- Holds a circuit-board panel for soldering; one design must serve both the left and the right table.
- Datum: middle of the panel; x right, y to the rear.
- Panel: 160 x 156 x 1.6 mm, corners rounded to 4 mm, parts up to 7 mm deep below. It may be touched 3 mm in from its sides, 8 mm in from front and rear, and on 5 mm strips at y ±24. Tooling holes for 3 mm pins at x -70 and 55, y -74. It must not go in turned round.
- Tables: 3 mm pins, 4 mm high, at y ±60, and M4 threads on a 40 mm grid, in columns 20 and 60 mm to either side of the pins, with a row at y 0. The pins lie at x -20 on the left table and x 40 on the right.
- Room: a neighbour stands 102 mm to the left.
- Load: 7 N from a 380 °C tip.
- 600 a year.

Phenolic laminate stands brief contact with a hot tip, does not conduct, and draws less heat from the joints than metal. It is milled from 15 mm sheet on a vacuum plate.

The panel drops 1.6 mm into a pocket, flush with the top. Below it three reliefs, 8 mm deep, clear the parts. The two 4 mm ribs between them matter: over the full 140 mm, 7 N would bend the panel roughly 0.25 mm, but over 44 mm only about 0.03 mm.

Two pins stand at the front edge only, at unequal distances from the middle, so the panel fits neither turned round nor upside down. Notches at both sides let fingers lift it out.

To suit both tables, the fixture has two sets of holes. Each set is a round hole and a slot for the table's pins, and four screw holes, at x ±40 for one table and ±20 for the other. The slot forgives errors in pin spacing. The screws seat 12 mm down and must have button heads: these, 2.2 mm high, stay 1.2 mm below the parts, while cap heads, 4 mm high, would reach 0.6 mm into their room.

The outside is 200 x 200 mm, which leaves 2 mm to the neighbour.

The part in CadQuery (millimetres):

```python
"""Fixture; its origin lies on its underside, below the middle of the panel."""

import cadquery as cq

BOTH = (-1, 1)
CLEARANCE = {3: 3.4, 4: 4.5, 5: 5.5, 6: 6.6, 8: 9}
COUNTERBORE = {3: (6.5, 3.2), 4: (8, 4.4), 5: (10, 5.4), 6: (11, 6.5), 8: (15, 8.6)}  # diameter, depth
PIN_SEAT = 2.98
TABLE_GRID = 40
FIXTURE, FIXTURE_SHIFT = (200, 200, 15), (20, -40)
FIXTURE_SINK, FIXTURE_HOLES = 12, (TABLE_GRID / 2, TABLE_GRID)  # under the panel
RELIEF, RELIEF_HALF, RELIEF_Y = 8, 77, ((-70, -26), (-22, 22), (26, 70))  # room for the parts under the panel, between a ledge and two ribs
TABLE_PIN_Y, PANEL_PINS = 60, [(-70, -74), (55, -74)]  # a panel that is turned round finds no pin
FIXTURE_SEAT, FIXTURE_SLOT, FIXTURE_SLOT_R = 3.05, 6, 1.25  # a hole and a slot slip over the table's pins
FIXTURE_EYES, FIXTURE_NOTCH = ((-70, -90, 6.6), (70, -90, 6.6), (30, -90, 4.5)), (14, 5)
PANEL = (160, 156, 1.6)


def block(xs, ys, zs, r):
    """A box between the given limits, with its upright edges rounded."""
    return (
        cq.Workplane("XY", origin=(sum(xs) / 2, sum(ys) / 2, zs[0]))
        .rect(xs[1] - xs[0], ys[1] - ys[0])
        .extrude(zs[1] - zs[0])
        .edges("|Z")
        .fillet(r)
    )


def span(half):
    return (-half, half)


width, depth, top = FIXTURE
floor = top - PANEL[2] - RELIEF

fixture = block(span(width / 2), span(depth / 2), (0, top), 2)
fixture = fixture.cut(block(span(PANEL[0] / 2 + 0.2), span(PANEL[1] / 2 + 0.2), (top - PANEL[2], top), 3.5))
for ys in RELIEF_Y:
    fixture = fixture.cut(block(span(RELIEF_HALF), ys, (floor, top), 3.5))

# finger notches
notches = (
    cq.Workplane("XY", origin=(0, 0, top))
    .pushPoints([(i * width / 2, 0) for i in BOTH])
    .slot2D(width - PANEL[0] + FIXTURE_NOTCH[0], FIXTURE_NOTCH[0])
    .extrude(-FIXTURE_NOTCH[1])
)
fixture = fixture.cut(notches)

fixture = (
    fixture.copyWorkplane(cq.Workplane("XY", origin=(0, 0, top)))
    .pushPoints([(i * x, j * TABLE_GRID) for x in FIXTURE_HOLES for i in BOTH for j in BOTH])
    .cboreHole(CLEARANCE[4], COUNTERBORE[4][0], FIXTURE_SINK)
    .pushPoints([(-shift, -TABLE_PIN_Y) for shift in FIXTURE_SHIFT])
    .hole(FIXTURE_SEAT)
    .pushPoints(PANEL_PINS)
    .hole(PIN_SEAT)
)
for x, y, d in FIXTURE_EYES:
    fixture = fixture.pushPoints([(x, y)]).hole(d)

slots = (
    cq.Workplane("XY")
    .pushPoints([(-shift, TABLE_PIN_Y) for shift in FIXTURE_SHIFT])
    .rect(FIXTURE_SEAT, FIXTURE_SLOT)
    .extrude(floor)
    .edges("|Z")
    .fillet(FIXTURE_SLOT_R)
)
fixture = fixture.cut(slots)

result = fixture
```
